Hollow insulator round the contacts of a 40.5 kV gas switch.

- Datum: lower end face. The upper end face is 476 mm above it; this sets the contact gap.
- Metal fittings go round both ends, each with a 216 mm bore and 66 mm high.
- Face seals press on both end faces, between 175 and 185 mm diameter.
- A contact carrier with a rim 159.75 mm across and 12 mm thick must be centred in each end. The two may stray from each other by 0.3 mm at most.
- Next to the rims, screw heads reach 145 mm diameter.
- Between the fittings: 320 mm in air and 810 mm of creepage, in rain.
- Gas at 0.45 MPa, relieved at 0.9 MPa. Side pull of 750 N, 523 mm above the datum.
- 600 a year.

Rain, arc gas and decades outdoors suit glazed porcelain. It is turned, glazed and fired. Firing shrinks it unevenly, so the end faces and the two centring registers are ground afterwards.

The registers are 160 across and 14 deep. With rims of 159.75, the carriers can stray 0.25 from each other. The bore between them is 156, which clears the screw heads.

The ends are 204 across, which leaves 6 all round for cement in the fittings. Cement does not hold on smooth glaze, while at 0.9 MPa the gas inside the seals pulls on each fitting with 24 kN. So porcelain grit of 1 to 2 is strewn on the wet glaze of each end all round, from 10 to 60 from the end face, and fired on with it. Over that band the pull is a shear of 0.8 MPa, which is little for a gritted joint. The grit leaves at least 4 for cement, and ends inside the fitting. Between the fittings remain 344 in air. Eight sheds, 314 across on a body of 228, bring the creepage to about 900. Their tops slope by 20° to shed water.

Stress is low. At 0.9 MPa the wall at the register sees about 4 MPa round its bore, and the side pull adds under 1 MPa at the foot.

The part in FreeCAD (millimetres):

```python
"""Chamber porcelain."""

import FreeCAD as App
import Part
from FreeCAD import Vector
from math import radians, sin, tan

CHAMBER_Z = 1886
CAP_Z = 2362
SHEDS = 8
SHED_TIP = 6
SHED_SLOPE = 20
SHED_UNDER = 4
CHAMBER = dict(bore=156, end=204, core=228, shed=314, length=CAP_Z - CHAMBER_Z, first=80, pitch=42.5, seats=(68, 68))
REGISTER = (160, 14)


def outline(points):
    """A closed face through (u, v), or (u, v, radius) where the corner is rounded."""
    places = [Vector(point[0], 0, point[1]) for point in points]
    corners = []
    for i, point in enumerate(points):
        place = places[i]
        if len(point) == 2:
            corners.append([place])
            continue
        radius = point[2]
        back = (places[i - 1] - place).normalize()
        ahead = (places[(i + 1) % len(places)] - place).normalize()
        half = back.getAngle(ahead) / 2
        reach = radius / tan(half)
        middle = (back + ahead).normalize() * (radius / sin(half) - radius)
        corners.append([place + back * reach, place + middle, place + ahead * reach])

    edges = []
    for i, corner in enumerate(corners):
        if len(corner) == 3:
            edges.append(Part.Arc(*corner).toShape())
        edges.append(Part.LineSegment(corner[-1], corners[(i + 1) % len(corners)][0]).toShape())
    return Part.Face(Part.Wire(edges))


def turned(profile):
    """A profile of (radius, height), revolved about the Z axis."""
    return outline(profile).revolve(Vector(0, 0, 0), Vector(0, 0, 1), 360)


def boss(diameter, start, end):
    return Part.makeCylinder(diameter / 2, end - start, Vector(0, 0, start))


CHAMBER_REGISTERS = [(REGISTER[0], z, z + REGISTER[1]) for z in (0, CHAMBER["length"] - REGISTER[1])]
size = CHAMBER
registers = CHAMBER_REGISTERS

inner, end, core, tip, length = size["bore"] / 2, size["end"] / 2, size["core"] / 2, size["shed"] / 2, size["length"]
low, high = size["seats"][0], length - size["seats"][1]
under, over = [(tip - core) * tan(radians(slope)) for slope in (SHED_UNDER, SHED_SLOPE)]
# Grit of 1 to 2 is fired onto both ends, from 10 to 60 from their faces: a finish, with no shape here
profile = [(inner, 0), (end, 0), (end, low), (core, low + 4, 4)]
for k in range(SHEDS):
    z = size["first"] + k * size["pitch"]
    profile += [(core, z + under, 5), (tip, z, 3), (tip, z + SHED_TIP, 3), (core, z + SHED_TIP + over, 5)]
profile += [(core, high - 2, 2), (end, high), (end, length), (inner, length)]
piece = turned(profile)
for register in registers:
    piece = piece.cut(boss(*register))

result = piece
Part.show(result)
```
